A drawer slide needs something solid to be screwed to at each end of the console's base. Right now there's only a hollow corner: the bottom rail's flat upper face below, the end panel's inner face at the side, and a leg at the front and rear.

Datum: the front leg's inner edge, at the rail's upper face; x runs back, y inward from the panel, z up. The rear leg is at x 410. Both legs stand out to y 26, and the slide has to lie flat across guide and front leg. The slide is 35 high, centred on z 35, with 4 mm screws at x 25, 153 and 281 that go 18 mm deep. Above, there's room up to z 180.

A child on the open drawer puts about 170 N on the slide and tries to tip it forward with 43 Nm, taken about the datum. 600 a year, the same part for left and right.

A plain pine strip fills the corner. It is 26 mm thick, which brings its face level with the legs, so the slide lies flat. It is 409.8 long, so it drops between the legs with 0.2 mm of play, and it is glued to both the rail and the panel. That spreads the tipping load along its length, and the three screws don't have to reach the thin panel behind.

The height is 50 mm. The screws sit at 35, which leaves 15 mm above them, nearly four screw diameters, so the edge doesn't split. More height would add only weight.

Three 2.8 mm pilot holes set the slide's position, so nobody measures inside the case. They go right through, so the same strip serves left or right, with its other face toward the drawer. It is sawn and drilled, with no joints to cut.

The part in CadQuery (millimetres):

```python
"""End guide. Fills the corner of bottom rail and end panel from leg to leg, flush with the legs, and carries a slide.

The origin is at mid-length and mid-thickness, on the rail's upper face. Here x runs forward, so the brief's x is 205 - x;
y = 0 lies 13 mm from the panel, and z is the same as in the brief.
"""

import cadquery as cq

DEPTH = 500
LEG_X, LEG_Y = 45, 40  # the long rails are LEG_X wide, the end rails LEG_Y
SPAN_X = DEPTH - 2 * LEG_X
BOARD_T = 4
PLY = 6
FIT = 0.2  # play in glued joints
PANEL_T = PLY + 2 * BOARD_T
SLIDE_HOLES = [-128, 0, 128]  # on the 32 mm system
SLIDE_Z, GUIDE_H = 35, 50  # slides and top of the end guides, above the bottom rails
FRONT_T = 18
BOX_L = 360
BOX_AT = FRONT_T + BOX_L / 2
GUIDE_HOLES = [DEPTH / 2 - BOX_AT + x for x in SLIDE_HOLES]
PILOT_D = 2.8

guide = (
    cq.Workplane("XY")
    .box(SPAN_X - FIT, LEG_Y - PANEL_T, GUIDE_H, centered=(True, True, False))
    .faces("<Y")
    .workplane(origin=(0, 0, 0))
    .pushPoints([(x, SLIDE_Z) for x in GUIDE_HOLES])
    .hole(PILOT_D)
)

result = guide
```
